The last but one joint of a robot nods this block between two cheeks; steel bevel gears meet inside it, and the tool flange turns in its nose. Datum: the nodding axis, x toward the tool.

- Cheeks 59 mm apart. The part swings ±120°, and the throat's faces stay 29.5 mm from the axis.
- Both sides: a trunnion with a 49.99 mm foot, seated 25.5 mm from the middle, with six M5 screws on a 20.5 mm radius at ±55°, ±95° and ±135°, and a 5 mm dowel at x = −20.5.
- A 31.5 mm gear enters along the axis, a 44 mm gear from the nose, back to x = 8.
- Flange bearings: 47 mm outside, x = 39 to 63, with a 0.5 mm shim behind. Their cap seats at x = 66, with four M4 on a 43 mm square.
- The cheek on the +y side ends at x = 57, and a 3 mm notch there at z = 0 marks the joint's zero; the block needs a mark in line with it.
- Peak moment 105 Nm.
- 1,500 a year.

Gear mesh must hold as the wrist warms, and ductile iron expands almost like the steel gears. The block is sand cast solid, since every hollow in it is a bore that has to be machined anyway.

It is 56 mm wide and 56 high. That leaves 1.5 mm to the cheeks, and 1.5 mm to the throat when the flat sides come round at ±120°. The back is rounded to 27 mm so that its corners clear the throat too.

The 50 mm trunnion seats are 2.5 mm deep and finished in line in one clamping, because both bearings depend on them. A 32 mm bore joins them and passes the smaller gear. From the nose, 47.01 mm takes the bearings and 44.6 mm the larger gear.

The nose wall is 4.5 mm, and 3.5 mm under a small zero mark. In that section 105 Nm makes only 105,000 x 28 / 580,000 = 5 MPa. At each trunnion screw the same moment makes 0.85 kN.

The model, in build123d:

```python
"""Tilt body."""

import math
from collections import namedtuple
from functools import cache
from build123d import *

DRAFT, STOCK, LEAD = 1.5, 3, 0.5  # draft of patterns, machining stock, lead-in chamfer
FLOAT = 0.01  # play of a bearing ring that slides home by hand, G6 or g5
SHIM = 0.5  # shim rings are picked at assembly, from 0.1 to 1 in steps of 0.01, to set preload, end play and backlash
DOWEL_PLAY, DOWEL_TRAVEL = 0.02, 1.5  # room of a dowel that only clocks, across its slot and along it
PITCH = {3: 0.5, 4: 0.7, 5: 0.8, 6: 1, 8: 1.25, 10: 1.5, 12: 1.75, 16: 2}
TAP_DRILL = {3: 2.5, 4: 3.3, 5: 4.2, 6: 5, 8: 6.8, 10: 8.5, 12: 10.2}
Ring = namedtuple("Ring", "bore outside width")
BEARING_7005 = Ring(25, 47, 12)
BEARING_71810 = Ring(50, 65, 7)
GLAND_WIDTH = 2.8
GLAND_DEPTH = 1.5
WAYS = {"+X": Vector(1, 0, 0), "+Y": Vector(0, 1, 0), "+Z": Vector(0, 0, 1),
        "-X": Vector(-1, 0, 0), "-Y": Vector(0, -1, 0), "-Z": Vector(0, 0, -1)}
ACROSS = {"X": "+Y", "Y": "+X", "Z": "+X"}
ORIGIN = (0, 0, 0)


def seat(way, at=ORIGIN, turn=0):
    """The place of a round piece whose z points that way."""
    return Plane(at, WAYS[ACROSS[way[1]]], WAYS[way]).location * Rot(0, 0, turn)


def level(axis, at):
    """The sketch plane across an axis; its coordinates are (y, z), (x, z) or (x, y)."""
    return {"X": Plane.YZ.offset(at), "Y": Plane.XZ.offset(-at), "Z": Plane.XY.offset(at)}[axis]


def spots(axis, at, points):
    return [tuple(level(axis, at).from_local_coords(p[:2])) for p in points]


def polar(radius, angle, centre=(0, 0)):
    return (centre[0] + radius * math.cos(math.radians(angle)), centre[1] + radius * math.sin(math.radians(angle)))


def box_of(u0, u1, v0, v1):
    return [(u0, v0), (u1, v0), (u1, v1), (u0, v1)]


def about(centre, width, height):
    return box_of(centre[0] - width / 2, centre[0] + width / 2, centre[1] - height / 2, centre[1] + height / 2)


def corners(points, radius=0):
    """Each corner of a polygon as (start, middle, end) of its round, or as one point. A third number is a corner's own radius."""
    out = []
    for k, p in enumerate(points):
        here, r = Vector(p[:2]), p[2] if len(p) > 2 else radius
        back, on = ((Vector(q[:2]) - here).normalized() for q in (points[k - 1], points[(k + 1) % len(points)]))
        half = math.radians(back.get_angle(on)) / 2
        out.append((here + back * r / math.tan(half), here + (back + on).normalized() * (r / math.sin(half) - r), here + on * r / math.tan(half)) if r else (here,))
    return out


def outline(points, radius=0):
    """A sketch face: a polygon with rounded corners."""
    rounds, edges = corners(points, radius), []
    for here, after in zip(rounds, rounds[1:] + rounds[:1]):
        if len(here) == 3:
            edges.append(Edge.make_three_point_arc(*here))
        if (after[0] - here[-1]).length > 1e-6:
            edges.append(Edge.make_line(here[-1], after[0]))
    return Face(Wire(edges))


def inset(points, by, radius=0):
    """The polygon with each side moved inward; its rounds stay concentric."""
    sense = math.copysign(1, sum(a[0] * b[1] - a[1] * b[0] for a, b in zip(points, points[1:] + points[:1])))
    out = []
    for k, p in enumerate(points):
        here, r = Vector(p[:2]), p[2] if len(p) > 2 else radius
        a, b = (here - Vector(points[k - 1][:2])).normalized(), (Vector(points[(k + 1) % len(points)][:2]) - here).normalized()
        moved = here + Vector(-a.Y - b.Y, a.X + b.X) * (sense * by / (1 + a.dot(b)))
        out.append((moved.X, moved.Y, r and max(r - by * math.copysign(1, sense * a.cross(b).Z), 0.5)))
    return out


def faceted(axis, sections, radius=0):
    """A body with flat facets through polygons (place along the axis, points)."""
    return Solid.make_loft([level(axis, at) * outline(points, radius).outer_wire() for at, points in sections], ruled=True)


def slab(axis, points, start, end, radius=0, draft=0, edge=0):
    """A polygon drawn out along an axis; it narrows by the draft, and edge rounds its far rim."""
    if draft:
        solid = faceted(axis, [(start, points), (end, inset(points, abs(end - start) * math.tan(math.radians(draft)), radius))], radius)
    else:
        solid = Solid.extrude(level(axis, start) * outline(points, radius), WAYS["+" + axis] * (end - start))
    far = solid.faces().sort_by(Axis(ORIGIN, WAYS["+" + axis] * (end - start)))[-1]
    return solid.fillet(edge, far.edges()) if edge else solid


def barrel(profile, way="+Z", at=ORIGIN):
    """A closed profile of (radius, height) or (radius, height, round), revolved."""
    return seat(way, at) * Solid.revolve(Plane.XZ * outline(profile), 360, Axis.Z)


def rod(diameter, start, end, way="+Z", at=ORIGIN, draft=0, edge=0):
    tip = diameter / 2 - abs(end - start) * math.tan(math.radians(draft))
    return barrel([(0, start), (diameter / 2, start), (tip, end, edge), (0, end)], way, at)


Facing = namedtuple("Facing", "way at points above", defaults=(STOCK + 3,))
Bore = namedtuple("Bore", "way at points d depth cored lead above", defaults=(0, LEAD, 0))
Spotface = namedtuple("Spotface", "way at points d above")
Drill = namedtuple("Drill", "way at points d depth sink", defaults=(0,))
Tap = namedtuple("Tap", "way at points d depth through", defaults=(0,))
Dowel = namedtuple("Dowel", "way at points d depth through", defaults=(False,))
Pocket = namedtuple("Pocket", "way at points radius above")
Gland = namedtuple("Gland", "way at points d length", defaults=(0,))
Thread = namedtuple("Thread", "way at points d depth pitch")  # a fine thread in the mouth of a bore
Keyseat = namedtuple("Keyseat", "way at points key")
DowelSlot = namedtuple("DowelSlot", "way at point d depth toward")  # it points toward the pilot or dowel that locates the piece


def drilled_depth(cut):
    """How deep the full diameter of the pilot drill goes under a tap or reamer."""
    if isinstance(cut, Tap):
        return cut.through or cut.depth + 3 * PITCH[cut.d]
    return cut.depth + (0 if cut.through else 1)


def stadium(d, length):
    return outline(about((0, 0), length + d, d), d / 2) if length else Face(Wire.make_circle(d / 2))


def slot_plan(cut):
    """The corners of a dowel's slot, with their rounds."""
    r, angle = (cut.d + DOWEL_PLAY) / 2, math.degrees(math.atan2(cut.toward[1] - cut.point[1], cut.toward[0] - cut.point[0]))
    return [(*polar(v, angle + 90, polar(u, angle, cut.point)), r) for u, v in about((0, 0), 2 * r + DOWEL_TRAVEL, 2 * r)]


def cutter(cut):
    """What one feature removes, drawn with its face at z = 0."""
    if isinstance(cut, Gland):
        return Solid.extrude(Face(stadium(cut.d + GLAND_WIDTH, cut.length).outer_wire(), [stadium(cut.d - GLAND_WIDTH, cut.length).outer_wire()]), (0, 0, -GLAND_DEPTH))
    if isinstance(cut, Keyseat):
        return slab("Z", about((0, 0), cut.key.width, cut.key.length), -cut.key.sunk, 1, cut.key.width / 2)
    r = cut.d / 2
    if isinstance(cut, Spotface):
        return rod(cut.d, 0, cut.above)
    if isinstance(cut, Thread):
        return rod(cut.d, -cut.depth, 0)
    if isinstance(cut, Bore):
        mouth = [(r, -cut.lead), (r + cut.lead, 0)] if cut.lead else [(r, cut.above)]
        return barrel([(0, -cut.depth), (r, -cut.depth), *mouth, (0, mouth[-1][1])])
    if isinstance(cut, Drill):
        return barrel([(0, -cut.depth), (r, -cut.depth), *([(r, r - cut.sink / 2), (cut.sink / 2, 0)] if cut.sink else [(r, 0)]), (0, 0)])
    pilot, deep = (TAP_DRILL[cut.d] if isinstance(cut, Tap) else cut.d - 0.2) / 2, drilled_depth(cut)
    if deep == cut.depth:
        return rod(cut.d, -deep, 0)
    point = 0 if cut.through else pilot * math.tan(math.radians(20))
    return barrel([(0, -deep - point), (pilot, -deep), (pilot, -cut.depth), (r, -cut.depth), (r, 0), (0, 0)])


def machine(cuts):
    """Takes a list of machined features off the part that is being built."""
    chips = []
    for cut in cuts:
        axis, out = cut.way[1], int(cut.way[0] + "1")
        if isinstance(cut, (Facing, Pocket)):
            chips.append(slab(axis, cut.points, cut.at, cut.at + out * cut.above, getattr(cut, "radius", 0)))
        elif isinstance(cut, DowelSlot):
            chips.append(slab(axis, slot_plan(cut), cut.at, cut.at - out * cut.depth))
        else:
            tool = cutter(cut)
            chips += [seat(cut.way, p) * tool for p in spots(axis, cut.at, cut.points)]
    if chips:
        add(chips, mode=Mode.SUBTRACT)


MARK_WIDTH, MARK_LENGTH, MARK_DEPTH = 3, 10, 1.5


def mark(way, at, point, upright=True, depth=MARK_DEPTH):
    """A synchronisation notch; the two of an axis stand in line at its zero."""
    size = (MARK_WIDTH, MARK_LENGTH) if upright else (MARK_LENGTH, MARK_WIDTH)
    return Pocket(way, at - int(way[0] + "1") * depth, about(point, *size), MARK_WIDTH / 2, depth + 1)


FLANGE_BEVEL_D = 44
TILT_HALF = 28
TILT_NOSE = 66
TILT_BORE = 32
TRUNNION_FOOT = 25.5
TRUNNION_SCREWS, TRUNNION_DOWEL = [polar(20.5, s * a) for s in (1, -1) for a in (55, 95, 135)], [(-20.5, 0)]
FLANGE_BEARING_X = 39
CAP_SCREWS = about((0, 0), 43, 43)


def both_ways(points, parting, near, far, radius, draft=DRAFT, edge=0):
    """A block that is drafted to both sides of a parting across Y."""
    return slab("Y", points, parting, near, radius, draft, edge).fuse(slab("Y", points, parting, far, radius, draft, edge))


CENTRE = [(0, 0)]


@cache
def tilt_casting():
    return both_ways([(-TILT_HALF, -TILT_HALF, 27), (TILT_NOSE + STOCK, -TILT_HALF, 3), (TILT_NOSE + STOCK, TILT_HALF, 3), (-TILT_HALF, TILT_HALF, 27)],
                     0, -TILT_HALF - 2, TILT_HALF + 2, 0, 1.2)


TILT_SEATS = [Bore(way, s * TILT_HALF, CENTRE, BEARING_71810.bore, TILT_HALF - TRUNNION_FOOT, lead=0.3) for way, s in (("+Y", 1), ("-Y", -1))]  # finished in one clamping
TILT_CUTS = [
    *(cut for way, s in (("+Y", 1), ("-Y", -1)) for cut in (
        Facing(way, s * TILT_HALF, box_of(-TILT_HALF - 2, TILT_NOSE + 5, -TILT_HALF - 2, TILT_HALF + 2), STOCK),
        TILT_SEATS[s < 0],
        Tap(way, s * TRUNNION_FOOT, TRUNNION_SCREWS, 5, 9),
        Dowel(way, s * TRUNNION_FOOT, TRUNNION_DOWEL, 5, 8))),
    Bore("+Y", TRUNNION_FOOT, CENTRE, TILT_BORE, 2 * TRUNNION_FOOT + 0.5, lead=0),
    Facing("+X", TILT_NOSE, about((0, 0), 64, 64), STOCK + 1),
    Bore("+X", TILT_NOSE, CENTRE, BEARING_7005.outside + FLOAT, TILT_NOSE - FLANGE_BEARING_X + SHIM),
    Spotface("+X", 8, CENTRE, FLANGE_BEVEL_D + 0.6, FLANGE_BEARING_X - SHIM - 8),
    mark("+Y", TILT_HALF, (TILT_NOSE - 7, 0), False, 1),
    Tap("+X", TILT_NOSE, CAP_SCREWS, 4, 8)]

with BuildPart() as body:
    add(tilt_casting())
    machine(TILT_CUTS)

result = body.part
```
